A small toy aircraft holds its height by an air-pressure sensor, and gusts from its propellers and light through the roof's 1 mm slots would disturb the reading. This part shields the sensor's port but lets slow pressure changes through. Taking the sensor's centre on the board's upper face as datum, the sensor's lid stands 0.9 mm high and the plastic roof's underside lies at 4.6 mm. An aerial wire passes 4.7 mm to one side, and battery leads 4.4 mm behind. The part is fitted to the roof before the roof is snapped on, and 200,000 are needed a year.

Slow pressure must pass and gusts must not, which calls for open-cell foam; closed cells would seal the port. It comes as self-adhesive strip, so a steel-rule die cuts the finished part in one stroke, and it sticks to the roof without separate glue.

The free thickness is 5 mm. Over the sensor 3.7 mm remain, so the foam is squeezed by about a quarter and stays on the port despite scatter in the roof's height. Around the sensor it has 4.6 mm, and still touches the board lightly, which closes the sides too.

In plan it is 8 mm square. That leaves 0.7 mm to the aerial and 0.4 mm to the battery leads, and covers the port even when it is stuck on a little off centre. The corners are R1, so the cutting rule can be bent round them.

CAD program (build123d, mm):

```python
"""Barometer foam, drawn free. Its underside is z = 0, 0.4 mm below the board's upper face, and its top, z = 5, sticks to the roof."""

from build123d import *

FOAM, FOAM_CORNER = (8.0, 8.0, 5.0), 1.0                # stuck under the cover; the barometer's lid squeezes it by a quarter

with BuildPart() as foam:
    with BuildSketch():
        RectangleRounded(*FOAM[:2], FOAM_CORNER)
    extrude(amount=FOAM[2])

result = foam.part
```
